A breaker's moving contact rides on this arm, which carries 63 A. The origin is its 4 mm pivot pin, with x toward the contact and y toward the handle. An 8 × 4 mm tip is brazed on, centred at x = 50, with its seat facing down at y = -6. A coil spring of 4.6 mm bore lies along x at y = -12. It pushes the arm backward at x = -4 with 74 N when the contacts are closed, and with 105 N when the arm is turned fully up in its carrier.

Two braids, 6 mm wide, are welded on opposite sides at x = -12. The arm turns 4° down and 7° up within its carrier, which holds a 4 mm cross pin at (16, -9). It swings 30° to open, through a wall slot at least 4 mm wide and plate notches 7 mm wide. It then faces an arc runner's tongue at x = 50, from y = 31 to 41, and must lead the arc there. Yearly need: 60,000.

Everything the arm touches lies in one plane, so a flat blank does the whole job: 3 mm copper, blanked and silver plated, with no bends. The beam is 9 mm high. Turning 4° down lowers its edge by 1.1 mm at the cross pin, where only 1 mm is free, so I cut a round relief there. That leaves 7.7 × 3 = 23 mm², or 2.7 A/mm². Bending is highest at the root of the spring's finger, 5 mm wide: with the arm turned fully up, 105 N × 6 mm gives about 50 MPa.

Below the pivot a finger takes the spring, and a 3 × 3 mm nib enters its bore to keep it in place. Behind the pivot a 9 mm high tail gives each braid a flat side to be welded to. The front end rises 5 mm above the beam as a horn for the arc. With the arm open, that end stands about 3 mm from the tongue.

The model, in CadQuery:

```python
"""Moving arm. Its tail stands out behind the carrier, with a braid lapped on each side."""

import cadquery as cq

FLOOR = 9
COPPER_T = 2.5
LOOP_H = 10.5
LOOP_Y = FLOOR + COPPER_T / 2
TIP_T = 2
CONTACT_Y = LOOP_Y + LOOP_H + COPPER_T / 2 + TIP_T
ARM_T = 3
ARM_H = 9
ARM_L = 55
HEEL_X = -9
TAIL_X = -4
WELL_Y = -12
BRAID_X, BRAID_W = -12, 6  # middle and width of the braids' weld on the arm
CROSSBAR = cq.Vector(-12, 32, 0)
DRIVE = cq.Vector(4, 23, 0)
DOWEL_HOLE = 4.1


def rounded(*corners):
    """Plate with its outline through corners (x, y, radius)."""
    plate = (
        cq.Workplane("XY", origin=(0, 0, -ARM_T / 2))
        .polyline([corner[:2] for corner in corners])
        .close()
        .extrude(ARM_T)
    )
    for x, y, radius in corners:
        if radius:
            plate = plate.edges(cq.selectors.NearestToPointSelector((x, y, 0))).fillet(radius)
    return plate


under = CONTACT_Y + TIP_T - CROSSBAR.y
top, end = under + ARM_H, BRAID_X - BRAID_W / 2
arm = rounded((ARM_L, under, 0.8), (ARM_L + 1, top + 5, 1.5), (ARM_L - 3, top + 5, 1.5), (ARM_L - 10, top, 6),
              (10, top, 6), (4, 7, 4), (end, 7, 2), (end, -2, 2), (HEEL_X, -2, 1.5),
              (HEEL_X, WELL_Y - 4.5, 1.5), (TAIL_X, WELL_Y - 4.5, 0.8),
              (TAIL_X, WELL_Y - 1.5, 0), (TAIL_X + 3, WELL_Y - 1.5, 0.8), (TAIL_X + 3, WELL_Y + 1.5, 0.8),
              (TAIL_X, WELL_Y + 1.5, 0), (TAIL_X, under, 1.5))
holes = (
    cq.Workplane("XY", origin=(0, 0, -ARM_T / 2))
    .circle(DOWEL_HOLE / 2)
    .moveTo(DRIVE.x - CROSSBAR.x, under - 2.7)
    .circle(8 / 2)  # clears the carrier's cross pin
    .extrude(ARM_T)
)

result = arm.cut(holes)
```
